A spraying drone's electronics pod is closed by two thin plastic half shells. Four round arms leave through its wall, and this part closes the gap round one arm.

- Arm: 40 mm outside diameter, smooth, free at its outer end during assembly.
- Opening: 43.4 mm diameter, half in each shell, concentric with the arm.
- Wall: 2.4 mm thick, leaning 17° inward above and below the arm. Measured from the pod's outer face at the seam, it takes up the first 9 mm of the arm inward.
- The seam between the shells is 2 mm high and lies level with the arm's axis. Foam strips fill it, and end 22.5 mm to each side of that axis.
- Keeps out hosed water, dust and pesticide mist (IP65). Nothing moves except by vibration.
- The shells are light and must not be forced apart.
- 600 a year.

The gap round the arm is (43.4 − 40) / 2 = 1.7 mm, and the thin shells can press only gently. That calls for foam rather than solid rubber, and for closed cells, since open ones would soak up water and let it through.

A plain foam sleeve, 40 mm inside and 45 mm outside, has a 2.5 mm wall. The closed shells squeeze it by 0.8 mm, or 32%, enough to follow the rim of the opening.

In the seam no shell presses on the sleeve. Its radius of 22.5 mm only just reaches foam strips that end 22.5 mm from the arm's axis, and hosed water can get in between. The strips' designer is therefore asked to cut them 1 mm longer at each end, to 21.5 mm from the axis, so that they and the sleeve press together by 1 mm. A sleeve with a wall 1 mm thicker would reach as far, but the shells would have to squeeze it by 1.8 mm of 3.5 mm, or 51%, and could be forced apart. The model below has only the sleeve, which suits the longer strips as it is.

The leaning wall meets the arm over 9 mm of its length. The sleeve is 18 mm long, so it covers that band with several millimetres over at each end and needn't be placed exactly. It slides on from the arm's free end, so it needs no slit that could leak.

With a constant section it is simply cut to length from foam tube, and no mould is needed.

The model, in CadQuery:

```python
"""Arm seal."""

import cadquery as cq

TUBE_D = 40
ARM_SEAL_D = 45
ARM_SEAL_L = 18

result = (
    cq.Workplane("XY")
    .circle(ARM_SEAL_D / 2)
    .circle(TUBE_D / 2)
    .extrude(ARM_SEAL_L)
)
```
